- Carries the upright spindle of a balancing machine and passes its shaking force to a sensor. 60 a year; dusty workshop.
- Datum: spindle axis; z = 0 at the underside of the lower seal ring.
- Bearing cups: 95 across, back at z 253, open upward; 90 across, back at z 39, open downward.
- Pressed rings: 95.06 across, 10 deep from z 0; 86.06 across, z 229 to 237. The spindle's 99.4 collar turns at z 281 to 291 and needs 0.3 round it.
- Leaf springs lie on faces at y ±75, clamped 50 wide, z 37 to 257: M12 at x 0, z 63, 119, 175, 231. Two 10 mm dowels at y +75, z 91 and 203.
- Sensor, 21 across with pilot 5.8 x 3, at y -75, z 272.5; stop screws meet both faces at x 34, same level.
- Toward -x: grease nipples M6 at z 51, 241; grease catchers M8x1 at z 14, 275.
- Loads: 1.4 kN sideways at z 412; 3 kN sensor preload.

Barrel, spring faces, sensor seat and grease bosses point in different directions, so I cast them as one piece in iron, in sand. The bore is straight enough for a single core. The mould parts at x = 0, and the bosses and the ends of the cheeks have 1.5° draft.

The upper bearing takes most. Taper rollers bear as if at points on the axis about 20 beyond the cups' backs, here z 274 and 19: 1.4 x (412 - 19) / 255 = 2.2 kN. A barrel of 116 round an 83 bore leaves 16.5 mm of wall, and 10.5 behind the upper cup. The seal's mouth, bored 100, goes down to 8. Least is left at the points of the M12 core holes, which end 29.3 deep: 4.2 to the bore, and 2.7 to the 86 ring's seat at z 231, so they must not be drilled deeper.

The cheeks are 50 wide like the clamped springs, and widen to 84 at the head so that the stop screws at x 34 land on solid metal. Both cup seats are bored 0.02 under size for a light press. They are cut in one set-up with the cheeks, so that the axis stands true to the springs. M12 threads are 21 deep. The 20 mm grease bosses are faced flat for nipples and catchers.

The part in build123d (millimetres):

```python
"""Spindle housing."""

from math import radians, tan
from build123d import *

X, Y, Z = Vector(1, 0, 0), Vector(0, 1, 0), Vector(0, 0, 1)
CUT = Mode.SUBTRACT
BOTH = (-1, 1)
PITCH = {3: 0.5, 4: 0.7, 5: 0.8, 6: 1, 8: 1.25, 10: 1.5, 12: 1.75, 16: 2}  # ISO 261 coarse
POINT = 0.3  # height of a 118 degree drill point, in diameters
DRAFT = 1.5  # degrees, on a sand casting
BASE_Z = 50  # height of the levelling feet
BASE_H = 150
DECK_Z = BASE_Z + BASE_H
TOP_Z = DECK_Z + 660
DIAL_Z = TOP_Z + 5
FLANGE_T = 15
HOUSING_D, HOUSING_H, HOUSING_BORE = 116, 290, 83
HOUSING_TOP = DIAL_Z - FLANGE_T - 7
HOUSING_Z = HOUSING_TOP - HOUSING_H
UPPER_BEARING = (60, 95)
LOWER_BEARING = (55, 90)
UPPER_MOUTH, LOWER_MOUTH, MOUTH_H = 100, 95, 10  # bores in the housing's ends, which labyrinths close without rubbing
SEAT_OVER = 0.02
UPPER_CUP_Z, LOWER_CUP_Z = HOUSING_TOP - 37, HOUSING_Z + 39  # the housing's shoulders
NIPPLE_ZS, NIPPLE_X = (LOWER_CUP_Z + 12, UPPER_CUP_Z - 12), -4 - HOUSING_D / 2  # grease enters at the rollers' small ends
NIPPLE_BOSS = 21
RELIEF_ZS = (HOUSING_Z + MOUTH_H + 4, HOUSING_TOP - MOUTH_H - 5)
CATCHER_THREAD = 8
CATCHER_PITCH = 1
BAFFLE_D = 86
BAFFLE_Z = UPPER_CUP_Z - 24
SPOT_FACE = (25, 1)  # the first is the width of the cutter that faces the grease bosses; the second is not used here
CHEEK_Y, CHEEK_T = 75, 20  # faces that carry the leaves
LEAF_TAP, NIPPLE_TAP, GREASE_WAY, BOSS_STOCK = 21, 9, 26, 2.5  # depths of the housing's threads and grease holes, and the cut on their bosses
LEAF_H = 220
LEAF_Z = 700
BAR_W = 50
LEAF_ROWS = (-84, -28, 28, 84)
LEAF_DOWELS = (-56, 56)
YOKE_Z = LEAF_Z + LEAF_H / 2 + 3
YOKE_T = 25
DOWEL_D = 10
DOWEL_SEAT = 15
DOWEL_VENT = 6
SENSOR_Z = YOKE_Z + YOKE_T / 2
SENSOR_PILOT, SENSOR_PILOT_L = 6, 3  # width of the hole for the sensor's pilot, and the pilot's length
STOP_X = 34


def front(y=0):
    """Sketch plane for (x, z); it faces -y."""
    return Plane.XZ.offset(-y)


def side(x=0):
    """Sketch plane for (y, z); it faces +x."""
    return Plane.YZ.offset(x)


def facing(points, way):
    """A place at each point, with its z along way."""
    return [Plane(p, z_dir=way).location for p in points]


def symmetric(half):
    """An outline from its right half."""
    return [*half, *[(-u, v) for u, v in reversed(half)]]


def boss(points, way, d, length, mode=Mode.ADD):
    with Locations(*facing(points, way)):
        Cylinder(d / 2, length, align=(Align.CENTER, Align.CENTER, Align.MIN), mode=mode)


def drill(points, way, d, depth):
    boss(points, way, d, depth, CUT)


def turned(profile, mode=Mode.ADD):
    """Revolves an outline of (radius, z) about z."""
    with BuildSketch(Plane.XZ) as section:
        Polygon(*profile, align=None)
    return revolve(section.sketch, Axis.Z, mode=mode)


def tap(points, way, d, depth, pitch=None):
    """Blind tapped holes; the core drill goes three pitches further."""
    pitch = pitch or PITCH[d]
    core, end = (d - pitch) / 2, depth + 3 * pitch
    hole = turned([(0, 0), (d / 2, 0), (d / 2, depth), (core, depth), (core, end), (0, end + 2 * POINT * core)], Mode.PRIVATE)
    with Locations(*facing(points, way)):
        add(hole, mode=CUT)


def blind(points, way, d, depth):
    """Holes that end in the drill's cone."""
    hole = turned([(0, 0), (d / 2, 0), (d / 2, depth), (0, depth + POINT * d)], Mode.PRIVATE)
    with Locations(*facing(points, way)):
        add(hole, mode=CUT)


def leaf_dowel_seats(x, level):
    """Reamed seats in a rear cheek; their pilot holes go deeper and take the air."""
    points = [(x, CHEEK_Y, level + z) for z in LEAF_DOWELS]
    blind(points, -Y, DOWEL_VENT, CHEEK_T)
    drill(points, -Y, DOWEL_D, DOWEL_SEAT)


def housing_body(stock=0):
    """Barrel, cheeks for the leaves, and a head for sensor and stops, with draft from the parting at x = 0."""
    r, top, cheek, head, slope = HOUSING_D / 2, HOUSING_H + stock, BAR_W / 2, STOP_X + 8, tan(radians(DRAFT))
    foot, chin = LEAF_Z - LEAF_H / 2 - 2 - HOUSING_Z, YOKE_Z - HOUSING_Z
    with BuildPart() as body:
        with BuildSketch(front()) as pad:
            Polygon((0, foot), *symmetric([(cheek, foot + cheek * slope), (cheek, chin), (head, chin + (head - cheek) * slope), (head, top)]), align=None)
            fillet([v for v in pad.vertices() if abs(v.X) > 1 and v.Y < top - 1], 6)
        extrude(amount=CHEEK_Y + stock, both=True)
        boss([(0, 0, -stock)], Z, HOUSING_D, top + stock)
        fillet([e for e in body.edges() if foot < e.center().Z < top - 1 and abs(e.center().Y) > 1 and abs(Z.cross(e @ 0.4).length - r) < 0.001], 4)
        with BuildSketch(side(-HOUSING_BORE / 2)):  # bosses for nipples and catchers, with stock to face
            with Locations(*[(0, z - HOUSING_Z) for z in RELIEF_ZS + NIPPLE_ZS]):
                Circle(NIPPLE_BOSS / 2)
        extrude(amount=NIPPLE_X + HOUSING_BORE / 2 - BOSS_STOCK, taper=DRAFT)
        fillet(body.edges(Select.LAST).filter_by(GeomType.BSPLINE).filter_by_position(Axis.X, -r, 2 - r), 2.5)
    return body.part


top, leaf, sensor = HOUSING_H, LEAF_Z - HOUSING_Z, SENSOR_Z - HOUSING_Z
lower, baffle, upper = LOWER_CUP_Z - HOUSING_Z, BAFFLE_Z - HOUSING_Z, UPPER_CUP_Z - HOUSING_Z
ring, low_cup, bore, cup, mouth = (d / 2 for d in (LOWER_MOUTH, LOWER_BEARING[1] - SEAT_OVER, HOUSING_BORE, UPPER_BEARING[1] - SEAT_OVER, UPPER_MOUTH))
with BuildPart() as housing:
    add(housing_body())
    turned([(0, 0), (ring + 0.6, 0), (ring, 1), (ring, MOUTH_H), (low_cup + 0.6, MOUTH_H), (low_cup, MOUTH_H + 1), (low_cup, lower), (bore, lower),
            (bore, baffle), (BAFFLE_D / 2, baffle), (BAFFLE_D / 2, upper), (cup, upper), (cup, top - MOUTH_H - 1), (cup + 0.6, top - MOUTH_H), (mouth, top - MOUTH_H),
            (mouth, top - 1), (mouth + 0.6, top), (0, top)], CUT)
    for s in BOTH:
        tap([(0, s * CHEEK_Y, leaf + z) for z in LEAF_ROWS], -s * Y, 12, LEAF_TAP)
    leaf_dowel_seats(0, leaf)
    blind([(0, -CHEEK_Y, sensor)], Y, SENSOR_PILOT, SENSOR_PILOT_L + 1)
    for levels, d, pitch in ((NIPPLE_ZS, 6, PITCH[6]), (RELIEF_ZS, CATCHER_THREAD, CATCHER_PITCH)):
        seats = [(NIPPLE_X, 0, z - HOUSING_Z) for z in levels]
        drill(seats, -X, SPOT_FACE[0], BOSS_STOCK)
        drill(seats, X, d - pitch, GREASE_WAY)
        drill(seats, X, d, NIPPLE_TAP)

result = housing.part
```
